Two rear arms help to swing a level board carrier into solder vapour at 240 °C. One piece must serve left and right; 50 are needed a year.

Datum: the arm's pivot axis; x outward from the machine's middle.
- At the pivot, a stub's 31.8 mm spigot begins at x = 183 and is joined to the arm for good.
- 415 mm away, a bush of 10 mm outside diameter is pressed in, its flange seated at x = 171.5.
- A front arm moves parallel to this one between x = 171.5 and 177.5. It is also 415 mm long, with a tip radius of 13 mm, and pivots 270 mm further forward. The carrier's pin in its tip stands out to x = 180.3. The two must pass.
- Farther from this pivot than the front arm reaches, the arm runs through the front arm's slot between soft rubber lips, centred at x = 175, which it must not cut.
- If the drive jams, 230 N act on the tip in the plane of swing.

With both arms in line, the front arm's tip reaches 415 - 270 + 13 = 158 mm past this pivot. Up to there the rear arm must stay outside it. I keep it straight for 168 mm at x = 183, with 5.5 mm between the faces and 2.7 mm to the front arm's pin, then crank it 11.5 mm inward at 15°, into the front arm's plane. One slot then serves both.

It is 6 mm stainless steel 304, laser-cut and bent with a 9 mm inside radius. The outline is symmetrical, so turning it over makes the other hand.

The arm tapers from 48 to 26 mm wide. A jam bends it most near the pivot: 230 × 391 / 2183 = 41 N/mm². The bush's hole is drilled and reamed after bending, in a jig, because the bend would shift it, and a reamer alone follows the hole it finds. The edges are rounded and polished for the rubber lips.

The model, in CadQuery:

```python
"""Rear arm. The pivot axis is z, which points outward from z = 0 at the brief's x = 183; x runs along the arm to its tip."""

import math
import cadquery as cq

PIVOT_D = 8
ARM_L = 415
ARM_T, ARM_ROOT, ARM_TIP, ARM_BORE = 6, 24, 13, 32
FRONT_ARM_X, REAR_ARM_X = 171.5, 183
CRANK_AT, CRANK_ANGLE, CRANK_BEND = 168, 15, 9  # beyond the reach of the front arm, the rear arm is cranked into its plane, so that one slot serves both


def folded(line, t, bend, width):
    """The sheet that lies above a cranked line, bent at the radius given inside."""
    shift = t * math.tan(math.radians(CRANK_ANGLE / 2))
    (x0, z0), (x1, z1), (x2, z2), (x3, z3) = line
    far = [(x0, z0 + t), (x1 + shift, z1 + t), (x2 + shift, z2 + t), (x3, z3 + t)]
    sheet = (
        cq.Workplane("XZ")
        .workplane(offset=-width / 2)
        .polyline(line + far[::-1])
        .close()
        .extrude(width)
    )
    for (x, z), radius in ((line[1], bend), (far[1], bend + t), (line[2], bend + t), (far[2], bend)):
        sheet = sheet.edges(cq.selectors.NearestToPointSelector((x, 0, z))).fillet(radius)
    return sheet


def arm_outline(height):
    lean = math.asin((ARM_ROOT - ARM_TIP) / ARM_L)
    u, v = math.sin(lean), math.cos(lean)
    return (
        cq.Workplane("XY")
        .workplane(offset=-height / 2)
        .moveTo(ARM_ROOT * u, ARM_ROOT * v)
        .threePointArc((-ARM_ROOT, 0), (ARM_ROOT * u, -ARM_ROOT * v))
        .lineTo(ARM_L + ARM_TIP * u, -ARM_TIP * v)
        .threePointArc((ARM_L + ARM_TIP, 0), (ARM_L + ARM_TIP * u, ARM_TIP * v))
        .close()
        .moveTo(0, 0)
        .circle(ARM_BORE / 2)
        .moveTo(ARM_L, 0)
        .circle((PIVOT_D + 2) / 2)
        .extrude(height)
    )


inward = REAR_ARM_X - FRONT_ARM_X
line = [(-2 * ARM_ROOT, 0), (CRANK_AT, 0), (CRANK_AT + inward / math.tan(math.radians(CRANK_ANGLE)), -inward), (ARM_L + 2 * ARM_TIP, -inward)]

result = folded(line, ARM_T, CRANK_BEND, 4 * ARM_ROOT).intersect(arm_outline(4 * inward))
```
